A show robot's upper body, about 12 kg, stands on two steel tubes hidden in its legs. You're designing the piece that joins the tubes at the top and carries the pelvis. One is needed.

Datum is the middle of the pelvis's underside, which is flat, printed in plastic and 8 mm thick. It has four M6 bolt holes, at 26 mm to front and rear and 88 mm to each side. The tubes are 25 × 2 mm and come up from below, 8 mm behind the middle and 55 mm to each side. They must form one rigid frame with your part, and a plug with a bolt in it closes each tube's lower end. Stay inside the pelvis's outline, 94 mm front to back and 220 mm across; clothes hang around it.

The worst load is a visitor's push of 50 N, front to back, 411 mm above this face.

Welding is the simple way to make two steel tubes and a plate into one frame, so the plate is mild steel, laser cut and painted after welding.

The push gives 50 × 0.411 = 21 N m. Between bolt rows 52 mm apart that is about 400 N, or 200 N a bolt. From a front bolt to the wall of the nearest tube it is about 35 mm, so the plate sees 7 N m there. At 4 mm thick, even a strip only 40 mm wide stays near 65 MPa, well under the steel's 235.

The outline is 80.8 × 204 mm with 10 mm corners. It keeps inside the pelvis and leaves 14 mm from the bolts' centres to the nearest edge. The four bolt holes are 6.6 mm. Over each tube's centre there is an 8 mm hole: if a bolt already stands in the plug while the tube is welded, hot gas would otherwise blow out through the last of the weld.

The part in build123d (millimetres):

```python
"""Hip plate. x points forward, y to the left; z = 0 is its underside, where the tubes are welded on, and the pelvis stands on its top at z = 4."""

import math
from build123d import *

PLATE = 6  # thickness of the upper body's own plates, not of this one
CLEAR = {2.2: 2.5, 2.9: 3.4, 3.9: 4.5, 2.5: 2.9, 3: 3.4, 4: 4.5, 5: 5.5, 6: 6.6, 8: 8.5, 10: 11}  # clearance holes
HIP_T = 4
POST_X = 20
POST_Y = 55
WAIST_X = 28
TORSO_IN = 35  # from the middle to the inner faces of those plates
TORSO_OUT = TORSO_IN + PLATE
PELVIS_IN = TORSO_OUT + 0.4
PELVIS_HALF = 110
HIP_BOLTS = [(x, y) for x in (-26, 26) for y in (-88, 88)]
ADD = Mode.ADD
CUT = Mode.SUBTRACT
X, Y, Z = Vector(1, 0, 0), Vector(0, 1, 0), Vector(0, 0, 1)
UP = (Align.CENTER, Align.CENTER, Align.MIN)
BOTH = (1, -1)


def frame(origin, z=Z, x=None):
    """A place: its origin, and where its z and x point."""
    z = Vector(z).normalized()
    return Location(Plane(origin, x_dir=x if x is not None else Y if abs(z.X) > 0.9 else X - z * z.X, z_dir=z))


def on(axis, u, v, w):
    """The point (u, v) of a sketch square to the axis, at w along it."""
    return Vector({"X": (w, u, v), "Y": (u, w, v), "Z": (u, v, w)}[axis])


def outline(axis, corners, level=0):
    """A sketch from corners (u, v) or (u, v, radius)."""
    points, turns = [on(axis, c[0], c[1], level) for c in corners], []
    for k, (corner, p) in enumerate(zip(corners, points)):
        if len(corner) < 3:
            turns.append((p,))
            continue
        a, b = (points[k - 1] - p).normalized(), (points[(k + 1) % len(points)] - p).normalized()
        half, r = math.acos(a.dot(b)) / 2, corner[2]
        turns.append((p + a * (r / math.tan(half)), p + (a + b).normalized() * (r / math.sin(half) - r), p + b * (r / math.tan(half))))
    edges = []
    for here, following in zip(turns, turns[1:] + turns[:1]):
        edges += [Edge.make_three_point_arc(*here)] if len(here) > 1 else []
        edges += [Edge.make_line(here[-1], following[0])] if (here[-1] - following[0]).length > 1e-6 else []
    return Face(Wire(edges))


def slab(axis, corners, start, end, mode=ADD):
    extrude(outline(axis, corners, start), amount=abs(end - start), dir=on(axis, 0, 0, end - start).normalized(), mode=mode)


def rods(axis, centres, d, start, end, mode=ADD):
    """Round posts or holes along an axis."""
    with Locations(*[frame(on(axis, u, v, min(start, end)), on(axis, 0, 0, 1)) for u, v in centres]):
        Cylinder(d / 2, abs(end - start), align=UP, mode=mode)


def both_sides(points):
    return [(x, s * y) for x, y in points for s in BOTH]


def rounded_plate(x0, x1, half, thick, r=8):
    slab("Z", [(x0, -half, r), (x1, -half, r), (x1, half, r), (x0, half, r)], 0, thick)


with BuildPart() as plate:
    rounded_plate(-PELVIS_IN + 1, PELVIS_IN - 1, PELVIS_HALF - 8, HIP_T, 10)
    rods("Z", HIP_BOLTS, CLEAR[6], 0, HIP_T, CUT)
    rods("Z", both_sides([(POST_X - WAIST_X, POST_Y)]), 8, 0, HIP_T, CUT)  # vents of the welded posts

result = plate.part
```
